- Closes the outer end of a survey drone's starboard wing.
- Mates with the outer wing section 712 mm from the centreline: NACA 3412, chord 217.7 mm, no twist, skin 0.5 mm, end open but for thin webs, glued.
- Two carbon members end flush with that face and are not glued: an 8 mm tube 31 mm behind the leading edge and a 4 mm hinge rod 176 mm behind it. They must not creep outward.
- The aircraft's span limit allows the tip to reach 900 mm from the centreline.
- Air load about 7 N in a 3 g pull-up. It is also the first thing to touch a fence or a car door.
- 0 to 35 °C, sun. 30 a year, plus spares.

A 0.9 mm rib closes the inboard end. It covers the ends of the 8 mm tube and the 4 mm rod, so gluing the tip on traps both and they need no glue of their own. A slot 68 x 15 mm opens the rib between the two members.

The rib gives the glue a flat seat but little area: the wing section's end is open, so the joint holds on the edge of its 0.5 mm skin, some 220 mm². That is enough in the air: 7 N about 40 mm out is 0.28 N m, which puts some 0.2 MPa on the glue, and cyanoacrylate holds several. A hard knock may still break the tip off there.

Outboard, the section sweeps back, thins from 12% to about 8% and turns down by some 40 mm. It ends about 804 mm from the centreline, well inside the limit.

The skin is 0.5 mm over most of the tip. The raked leading edge and the extreme end are left solid, because that is where it meets fences and doors.

It is printed in PLA, standing on its rib. The shape curves in two directions, which printing gives without a mould, and one spare costs no more than one of a batch.

The part in CadQuery (millimetres):

```python
"""Right wing tip."""

import math
import cadquery as cq

SKIN = 0.5
RIB = 0.9
ROOT_CHORD, TAPER, INCIDENCE = 255, 3, 1
THICKNESS, CAMBER = 0.12, 0.03
TRAILING_EDGE = 2 * SKIN  # two beads thick
TIP_Y = 712
TIP_EDGE = [(-2, TIP_Y + RIB), (-4, 745), (-12, 758), (-77, 801)]  # ahead of this line the raked tip is solid
TIP_ROWS = [(-2, 745, -1.5, 7, 212, 0.11), (-10, 766, -7.5, 24, 200, 0.1), (-24, 781, -16.5, 40, 183, 0.09), (-42, 791, -26, 50, 162, 0.085)]  # leading edge x, y, z, droop, chord, thickness
TIP_END_ROWS = [TIP_ROWS[-1], (-62, 796.5, -34, 54, 120, 0.08), (-84, 799.5, -38, 55, 74, 0.075), (-104, 801.5, -40.5, 55, 30, 0.08)]
WIRE_WAY = (-106, 6, 68, 15)  # x, z, length and height of the slot in the rib


def tan(degrees):
    return math.tan(math.radians(degrees))


def naca(u, chord, thickness, camber):
    """Height of the mean line and half thickness of a four-digit section, at the fraction u of its chord."""
    half = 5 * thickness * chord * (0.2969 * u**0.5 - 0.126 * u - 0.3516 * u**2 + 0.2843 * u**3 - 0.1036 * u**4) + u * TRAILING_EDGE / 2
    return camber * chord * (1 - ((u - 0.4) / (0.4 if u < 0.4 else 0.6)) ** 2), half


def foil(place, chord, thickness, camber=0, wall=0):
    """A section with its leading edge at the place and its chord along -x; with wall, the room inside it."""
    reach, steps = 1, 10
    while wall and naca(reach, chord, thickness, camber)[1] < wall + TRAILING_EDGE / 2:
        reach -= 0.001

    def point(a):
        mean, half = naca(reach * a * a, chord, thickness, camber)
        return cq.Vector(-reach * a * a * chord, 0, mean + (half if a < 0 else -half))

    points = []
    for k in range(-steps, steps + 1):
        way = (point(k / steps + 1e-4) - point(k / steps - 1e-4)).normalized()
        points.append(point(k / steps) + cq.Vector(way.z, 0, -way.x) * wall)
    spline = cq.Edge.makeSpline(points, parameters=list(range(len(points))))
    return cq.Wire.assembleEdges([spline, cq.Edge.makeLine(points[-1], points[0])]).moved(place)


def wing_chord(y):
    return ROOT_CHORD - abs(y) * tan(TAPER)


def wing_twist(y):
    return INCIDENCE * (1 - abs(y) / TIP_Y)


def wing_section(y, wall=0):
    place = cq.Location(cq.Vector(0, y, 0), cq.Vector(0, 1, 0), -wing_twist(y))
    return foil(place, wing_chord(y), THICKNESS, CAMBER, wall)


def wire_way(y0, y1):
    x, z, length, height = WIRE_WAY
    return cq.Workplane("XZ", origin=(0, y0, 0)).center(x, z).slot2D(length, height).extrude(y0 - y1)


def make_left_wing_tip():
    def sections(rows, wall=0):
        return [
            foil(cq.Location(cq.Vector(x, y, z), cq.Vector(1, 0, 0), -droop), chord, thickness, CAMBER, wall)
            for x, y, z, droop, chord, thickness in rows
        ]

    hollow = (
        cq.Workplane("XY", origin=(0, 0, -40))
        .polyline([*TIP_EDGE, (-ROOT_CHORD, TIP_EDGE[-1][1]), (-ROOT_CHORD, TIP_EDGE[0][1])])
        .close()
        .extrude(80)
    )
    room = cq.Workplane(obj=cq.Solid.makeLoft([wing_section(TIP_Y, SKIN), *sections(TIP_ROWS, SKIN)])).intersect(hollow)

    return (
        cq.Workplane(obj=cq.Solid.makeLoft([wing_section(TIP_Y), *sections(TIP_ROWS)]))
        .union(cq.Workplane(obj=cq.Solid.makeLoft(sections(TIP_END_ROWS))))
        .cut(room)
        .cut(wire_way(TIP_Y - 1, TIP_Y + RIB + 0.5))
    )


piece = make_left_wing_tip()

result = piece.mirror("XZ")
```
